An inductive limit switch rides under a moving bridge. This piece lies on the fixed beam below and trips it near each end of travel.

- Datum: the beam's top, and the point where the switch's centre stands as the bridge first touches its shock absorber.
- The switch must trip 125 mm before that point, and stay tripped to the dead stop 50 mm beyond it.
- The sensing face is 40 mm above the beam, 40 mm across the travel and 20 mm along it. Its range is 5 mm.
- A guide block passes 13 mm from the lane's centre on one side, a guard 11 mm on the other.
- The beam is steel with a 6 mm wall, reached only from above.
- The bridge passes at 1 m/s, in a dusty shop.
- Four on each robot, 120 a year.

Its length is the signal that is asked for: 125 + 50 = 175 mm. The height of 37 mm leaves 3 mm under the sensing face, inside the 5 mm range and still clear when dust settles. A width of 12 mm keeps 7 mm from the guide block and 5 mm from the guard.

An inductive switch sees steel well, so the dog is S235 bright bar, 40 x 12 mm. It is sawn to length, then milled down to the height of 37 mm, drilled and counterbored in the mill's vice.

Two M4 screws, 80 mm apart, go down through it into the beam's wall. Their heads are sunk 8 mm, which puts them 4 mm below the top, where the switch can't touch them. M4 x 35 screws use the whole 6 mm wall for thread.

The part in CadQuery (millimetres):

```python
"""X dog. x runs along the travel, and z = 0 is the beam's top. The origin is the dog's middle, 37.5 mm before the point where the switch's centre stands as the bridge touches its absorber."""

import cadquery as cq

CLEARANCE = {4: 4.5, 5: 5.5, 6: 6.6, 8: 9.0, 10: 11.0, 12: 13.5, 16: 18.0}
COUNTERBORE = {4: 8, 5: 10, 6: 11, 8: 15}
GUIDE_HEIGHT = 40
SEAT_HEIGHT = 10
STROKE = 50
SWITCH = (40, 20, 10)
SWITCH_GAP = 3
X_LEAD = 125
DOG_WIDTH = 12
DOG_SCREWS = 80
SADDLE_Z = SEAT_HEIGHT + GUIDE_HEIGHT
X_DOG_HEIGHT = SADDLE_Z - SWITCH[2] - SWITCH_GAP

result = (
    cq.Workplane("XY")
    .box(X_LEAD + STROKE, DOG_WIDTH, X_DOG_HEIGHT, centered=(True, True, False))
    .faces(">Z")
    .workplane(origin=(0, 0, X_DOG_HEIGHT))
    .rarray(DOG_SCREWS, 1, 2, 1)
    .cboreHole(CLEARANCE[4], COUNTERBORE[4], 8)
)
```
